Inside a muffler, this tube takes gas from the middle chamber out through the right-hand end. Positions are along the body from its middle, positive to the right.

The end cap has a neck with a 45.8 bore that ends at 302. A baffle at 145 has a collar with a 46.0 bore, reaching to 153. The middle chamber runs from there to -81, and gas enters it through holes in that same baffle, heading left. Outside, a tailpipe of 42.4 must slip 60 deep into the tube and be welded gas-tight. So must the tube in the neck.

The tube can run 300 K hotter than the shell. We make 3,000 a year, and the stock rack has 45 x 1.5 tube.

If neck and baffle both held this tube, its growth between them, 150 x 12e-6 x 300 = 0.5 mm, would have nowhere to go. So it is welded in the neck only and slides in the collar.

It is sawn from the aluminised 45 x 1.5 stock, 290 long. At 45 it goes easily through both holes. A mandrel then expands it to 45.8, which fills the neck, leaves 0.2 play in the collar, and gives a 42.8 bore, 0.4 over the tailpipe.

The outer end stands 12 beyond the neck, at 314. That separates the two ring welds, one at the neck and one at the tailpipe. The last 3 mm flare by 1 mm all round to lead the tailpipe in.

The inner end reaches 24, some 120 past the baffle. Gas coming through the baffle's holes has to turn back before it can enter.

CAD program (FreeCAD, mm):

```python
"""Right outlet tube. z = 0 is its flared outer end, at 314 on the body, and z runs to the left, into the muffler."""

import FreeCAD as App
import Part
from FreeCAD import Vector

SLIP = 0.4  # play of what slips together before welding
TAIL_D = 42.4
OUTLET_T = 1.5
RIGHT_TUBE_L = 290
OUTLET_D = TAIL_D + SLIP + 2 * OUTLET_T
FLARE, FLARE_L = 1, 3  # its mouth leads the tailpipe in
length = RIGHT_TUBE_L

r, bore = OUTLET_D / 2, OUTLET_D / 2 - OUTLET_T
points = [(bore + FLARE, 0), (r + FLARE, 0), (r, FLARE_L), (r, length), (bore, length), (bore, FLARE_L)]
profile = Part.makePolygon([Vector(x, 0, z) for x, z in points + points[:1]])
result = Part.Face(profile).revolve(Vector(0, 0, 0), Vector(0, 0, 1), 360)
Part.show(result)
```
